The upper arm of a robot needs its long middle piece, which joins two metal end fittings and lets five leads pass inside. The fittings' shoulders stand 413 mm apart, and the smaller shoulder is 77 mm across. From each a spigot projects 36 mm inward, with two guiding lands of 70.36 mm diameter and a bed for epoxy between them. Each spigot has four radial holes for 5 mm dowels, whose outer ends finish 37.4 mm from the axis. They lie 12 mm from the shoulder at 45°, and 20 mm from it at 135°, 225° and 315°; both ends share one zero angle.

One dowel at each end must fix length and twist; the others only back up the bond. Braking puts up to 357 Nm on the piece, in bending or in twist. It swings with the arm, so every gram costs motor torque. Quantity: 300 a year.

Bending and twist on a light, straight piece call for a thin round tube. I saw it from drawn 6061-T6, 75 mm outside with a 2.5 mm wall, which weighs 0.63 kg and leaves the dowels 0.1 mm below the surface.

Drawn tube isn't round enough inside to centre a fitting, so both ends are bored to 70.4 mm, 36.8 mm deep. That gives 0.04 mm of play on the lands. The weakest section is the row of three holes, where 2.3 mm of wall remains: 357 Nm gives about 43 MPa there, or some 130 MPa at a hole's edge, and the bonded spigot shares that load.

The hole 12 mm from each shoulder is reamed to 4.98 mm and grips its dowel. The other three are drilled to 5.4 mm, so they can't fight it, and epoxy fills the gap. The tube is 412.6 mm long, 0.2 mm short of each shoulder, which leaves it free to find its two tight dowels.

CAD program (OpenSCAD, mm):

```openscad
// Upper tube.

$fn = 192;
eps = 0.01;

LEAD = 0.5;  // lead-in chamfer
SNUG = 0.02;
// from the joint's axis at one fitting to the far face of the other, with the shoulders COLLAR_HIGH and FLARE_L inside these; the tube's outside
UPPER_L = 500;
UPPER_D = 75;
TUBE_WALL = 2.5;
SPIGOT_L = 36;
TUBE_SKIM = 0.2;
// four flush dowels at each tube end, pressed into the spigot down to a floor
LINK_PIN = [5, 6];
LINK_PIN_SUNK = 0.1;
LINK_PIN_PLAY = 0.4;  // the first is tight in the tube too, sets its length and twist, and earths it; the other three have this play there, filled with epoxy
TUBE_GAP = 0.2;  // of epoxy between a tube's end and the shoulder, which leaves the tube free to find its first dowel
LINK_PIN_SPOTS = [[45, 12], [135, 20], [225, 20], [315, 20]];  // angle, and distance from the shoulder, which lies TUBE_GAP beyond the tube's end; one stands nearer, so that an end fits one way only
FLARE_L = 17;
COLLAR_HIGH = 70;

LINK_PIN_DEPTH = LINK_PIN[1] + LINK_PIN_SUNK;
UPPER_TUBE_L = UPPER_L - COLLAR_HIGH - FLARE_L;

// length: from shoulder to shoulder.
module tube_outline(d, length) {
    bore = d / 2 - TUBE_WALL;
    deep = SPIGOT_L + 1;
    end = length - TUBE_GAP;
    seat = bore + TUBE_SKIM;
    polygon([
        [seat, TUBE_GAP + LEAD],
        [seat + LEAD, TUBE_GAP],
        [d / 2, TUBE_GAP],
        [d / 2, end],
        [seat + LEAD, end],
        [seat, end - LEAD],
        [seat, length - deep],
        [bore, length - deep],
        [bore, deep],
        [seat, deep]
    ]);
}

// The first at each end is reamed, the others are drilled.
module tube_holes(d, length) {
    for (side = [[0, 1], [length, -1]], k = [0 : len(LINK_PIN_SPOTS) - 1]) {
        spot = LINK_PIN_SPOTS[k];
        size = LINK_PIN[0] + (k == 0 ? -SNUG : LINK_PIN_PLAY);
        rotate([0, 0, spot[0]])
            translate([d / 2 - LINK_PIN_DEPTH, 0, side[0] + side[1] * spot[1]])
                rotate([0, 90, 0])
                    cylinder(d = size, h = LINK_PIN_DEPTH + eps);
    }
}

module tube(d, length) {
    difference() {
        rotate_extrude() tube_outline(d, length);
        tube_holes(d, length);
    }
}

tube(UPPER_D, UPPER_TUBE_L);
```
